Please design the screw of a hand fruit press. It turns in a fixed bronze nut and pushes a plate down on the pulp.

Datum: the nut's lower face, on the axis.
- Nut: M16 x 2, 6H, 22 mm long. The screw is wound in from above.
- Lower end: sits in a 13.5 mm socket, 10 mm deep, and pushes on its floor. A 4 mm spring pin crosses it 5 mm above the floor. The floor travels from 10 to 241 mm below datum, and the load passes through a ball's centre 25 mm lower still, which the basket guides within a few mm.
- Upper end: fixed in a stainless boss of 16.2 mm bore, 11 mm long, flush with its top. The handle's underside lies 12.5 mm below that top.
- Cap nuts reach 30.5 mm above datum. Leave at least 50 mm for knuckles between them and the handle.

Thrust is 4.5 kN, and 11 kN with 30 N m from a strong user. Juice and washing reach it. Yearly need: 10,000.

The travel and the knuckle room settle the length: 241 + 30.5 + 12.5 + 50 = 334 mm at least, and it is made 339 mm.

The worst case is full reach, with the ball's centre about 265 mm below the nut. Treated as a free-ended column, the 13.5 mm thread core buckles at about 11 kN, the worst thrust asked; the basket's guidance adds some margin.

Juice and welding call for stainless steel 304. The thread is cut on 16 mm bright bar with a die head, so the full bar diameter runs up into the boss with no turning.

The lowest 11 mm is turned to a 13.3 mm journal. That passes the nut's core, so the screw can be wound in from above, and it fits the socket with 0.2 mm of play. A 4 mm hole crosses it 5 mm from the tip. There about 86 mm² is left, or 52 MPa at 4.5 kN. Both ends are chamfered 0.5 mm.

The part in CadQuery (millimetres):

```python
"""Spindle. From the tip up: journal with its pin hole, thread, plain shank for the handle.
The origin is the tip's centre, not the nut's lower face; STOP_TOP, PIN_Z and TIP_Z are heights above the table, with the screw partly down."""

import cadquery as cq

SPINDLE_M = 16
SPINDLE_L = 339
JOURNAL_D = 13.3
JOURNAL_L = 11
STOP_TOP = 247
SOCKET_L = 10
SPRING_PIN_D = 4  # nominal diameter: that of the drilled hole
CHAMFER = 0.5
PIN_Z = STOP_TOP - SOCKET_L / 2
TIP_Z = STOP_TOP - SOCKET_L

spindle = (
    cq.Workplane("XY")
    .circle(JOURNAL_D / 2)
    .extrude(JOURNAL_L)
    .faces(">Z")
    .workplane()
    .circle(SPINDLE_M / 2)
    .extrude(SPINDLE_L - JOURNAL_L)
    .faces("<Z or >Z")
    .edges()
    .chamfer(CHAMFER)
)

pin_hole = (
    cq.Workplane("YZ")
    .center(0, PIN_Z - TIP_Z)
    .circle(SPRING_PIN_D / 2)
    .extrude(SPINDLE_M, both=True)
)

result = spindle.cut(pin_hole)
```
